A 1.5 kg flight battery, 86 mm wide, 182 mm long and 44 mm high, has to hang lengthwise under a multirotor on a carrier of which 200 are needed a year. The datum is the middle of four clamps with M4 threads from below, 82.5 mm to either side and 26 mm fore and aft; the battery's centre lies 40 mm behind it, and two 20 mm wide straps go round the battery 48 mm ahead of and behind that centre. From 42 mm behind the datum backward, folded rotor arms leave only 50 mm free on either side, and a hard landing presses the battery down with 45 N.

The carrier is a flat plate, so I rout it from 2 mm phenolic laminate, which also insulates under the battery.

At the front it spreads to 181 mm to reach the clamps. Behind them it narrows to the battery's own 86 mm, 7 mm inside the folded arms' limit. It ends flush with the battery at the rear, while the front of the battery overhangs by 17 mm.

The battery's centre lies 14 mm behind the rear clamps, so they carry most: 45 × 66 / 52 / 2 = 29 N each. That bends the wing beside the strap slot, 37.5 mm away, where about 40 mm of width is left: some 40 MPa.

The front strap passes through two 4 × 24 mm slots, because the wings are in its way. The rear strap simply goes round the narrow part. Three 40 × 38 mm windows save mass where the battery bridges them, with 11 mm bars between.

The model, in build123d:

```python
"""Battery tray."""

import math
from functools import cache
from build123d import *

Z = Vector(0, 0, 1)
CUT = Mode.SUBTRACT
CLEAR = {1.6: 1.8, 2: 2.2, 2.5: 2.7, 3: 3.4, 4: 4.5}


def four(x, y):
    return [(x, y), (-x, y), (-x, -y), (x, -y)]


PLATE_T = 2
RAIL_X = 82.5
TRAY_Y, TRAY_CLAMP_Y, BATTERY_Y, STRAP_Y, STRAP_W = 103, 26, 143, 48, 20
BATTERY_SIZE = (86, 182, 44)


def rounding(before, corner, after):
    """Start, middle and end of the arc that rounds a corner; a sharp corner is its one point."""
    p = Vector(corner[:2])
    if len(corner) < 3 or not corner[2]:
        return [p]
    u, v = ((Vector(q[:2]) - p).normalized() for q in (before, after))
    half, r = math.radians(u.get_angle(v)) / 2, corner[2]
    return [p + u * r / math.tan(half), p + (u + v).normalized() * (r / math.sin(half) - r), p + v * r / math.tan(half)]


def outline(corners, plane=Plane.XY):
    """A sketch through corners (u, v), or (u, v, radius) where they are rounded."""
    bends = [rounding(corners[k - 1], c, corners[(k + 1) % len(corners)]) for k, c in enumerate(corners)]
    edges = []
    for last, bend in zip([bends[-1], *bends], bends):
        edges.append(Edge.make_line(last[-1], bend[0]))
        if len(bend) == 3:
            edges.append(Edge.make_three_point_arc(*bend))
    with BuildSketch(plane) as sketch:
        make_face(edges)
    return sketch.sketch


def slab(corners, plane, thickness, mode=Mode.ADD, both=False, taper=0):
    extrude(outline(corners, plane), thickness, dir=plane.z_dir, both=both, taper=taper, mode=mode)


def facing(point, way=Z):
    return Location(Plane(Vector(point), z_dir=way))


def level(points, z):
    return [(x, y, z) for x, y in points]


def rounds(d, points, way, length, mode=Mode.ADD):
    with Locations(*(facing(p, way) for p in points)):
        Cylinder(d / 2, length, align=(Align.CENTER, Align.CENTER, Align.MIN), mode=mode)


def drill(d, points, way, depth):
    rounds(d, points, way, depth, CUT)


def about(size, middle=0):
    return (middle - size / 2, middle + size / 2)


def rectangle(w, h, r, x=0, y=0):
    return [(x + u, y + v, r) for u, v in four(w / 2, h / 2)]


@cache
def make_battery_tray():
    """Narrow at the rear, where the folded arms hang beside it."""
    (w, l, _), wing = BATTERY_SIZE, TRAY_CLAMP_Y + 8
    rear = BATTERY_Y - TRAY_Y + l / 2
    half = [(RAIL_X + 8, -wing, 7), (RAIL_X + 8, wing, 7), (w / 2 + 12, wing, 6), (w / 2, wing + 12, 10), (w / 2, rear, 10)]
    with BuildPart() as part:
        slab([*half, *((-x, y, r) for x, y, r in reversed(half))], Plane.XY, PLATE_T)
        for x in about(w + 4):
            slab(rectangle(4, STRAP_W + 4, 1.9, x, BATTERY_Y - STRAP_Y - TRAY_Y), Plane.XY, PLATE_T, CUT)
        for y in (0, 49, 98):
            slab(rectangle(40, 38, 10, 0, y), Plane.XY, PLATE_T, CUT)
        drill(CLEAR[4], level(four(RAIL_X, TRAY_CLAMP_Y), 0), Z, PLATE_T)
    return part.part


result = make_battery_tray()
```
